This part closes the underside of a tracked mower's chassis and ties its two side walls together. Datum: x from the middle, y rearward, z above ground, in mm.

- The walls' inner faces are at x = ±294. Their lower edges run through (y, z) = (265, 165), (335, 95), (1108, 95) and (1195, 148).
- A rear wall's inner face is at y = 1195, from z = 150 up.
- A 40 mm square cross tube stands on the floor at y = 588. With the floor it holds the foot of a lift ram, which pushes with up to 9.6 kN, 27 to 49 degrees from the horizontal.
- Sockets for 13 and 15 mm hexagons must pass from below at x = -45 and 58 with y = 511 and 707, and at x = -45 and 105 with y = 366 and 416.
- Rain and clippings must get out. Stones strike from below.
- 300 a year.

The floor has to follow the walls' lower edges, join them along their whole length and still let tools and water through. I make it from one 4 mm S235 sheet, laser-cut and folded twice: 45 degrees up at the front and about 31 degrees at the rear. It is 588 mm wide and fits between the walls.

It lies about 5 mm inside their lower edges, which leaves a ledge for a fillet weld and lets the wall edges meet the ground first. The rear end stops 0.5 mm short of the rear wall.

The ram presses its foot rearward with up to 8.6 kN and down with up to 7.2 kN. The sheet takes the first in its own plane, where it is far stiffer than the cross tube. The tube takes the second in bending, so the sheet needs no ribs of its own.

Eight holes of 32 mm stand under the bolts, wide enough for a socket and some misalignment. Six more of the same size, at x = ±200, are drains. All lie in the flat middle, clear of both bends.

CAD program (build123d, mm):

```python
"""Floor."""

from build123d import *

SIDES = (1, -1)  # left, right
WALL_X = 294
WALL_REAR = 1195
FLOOR_Z, FLOOR_T = 100, 4
FLOOR_HOLE = 32
DECK_Z = 124
CRANK = (615, DECK_Z + 133)
GENERATOR = (376, DECK_Z + 64)
ENGINE_BOLTS = [(x, CRANK[0] + y) for x in (-45, 58) for y in (-104, 92)]
GENERATOR_BOLTS = [(x, GENERATOR[0] + y) for x in (-45, 105) for y in (-16, 34)]
SERVICE_HOLES = ENGINE_BOLTS + [(x, y + 6) for x, y in GENERATOR_BOLTS]  # with the mowing head lowered, a socket passes here to the bolts of engine and generator, which ride on it


def strip(points, t, r):
    """The section of a bent sheet that lies left of the points; r is the inner radius, unless a point has its own."""
    radii = []
    for a, b, c in zip(points, points[1:], points[2:]):
        to_left = (b[0] - a[0]) * (c[1] - b[1]) > (b[1] - a[1]) * (c[0] - b[0])
        radii.append((b[2] if len(b) > 2 else r) + t * to_left)
    with BuildLine() as line:
        FilletPolyline(*[p[:2] for p in points], radius=radii)
    face = Face(line.wire().offset_2d(t, side=Side.LEFT))
    return face if face.normal_at().Z > 0 else -face


with BuildPart() as floor:
    with BuildSketch(Plane.YZ):
        add(strip([(271, 166), (337, FLOOR_Z), (1106, FLOOR_Z), (WALL_REAR - 0.5, 154)], FLOOR_T, FLOOR_T))
    extrude(amount=WALL_X, both=True)
    with BuildSketch(Plane.XY.offset(FLOOR_Z)):  # drains and service holes
        with Locations(*[(s * 200, y) for s in SIDES for y in (450, 880, 1080)], *SERVICE_HOLES):
            Circle(FLOOR_HOLE / 2)
    extrude(amount=FLOOR_T, mode=Mode.SUBTRACT)

result = floor.part
```
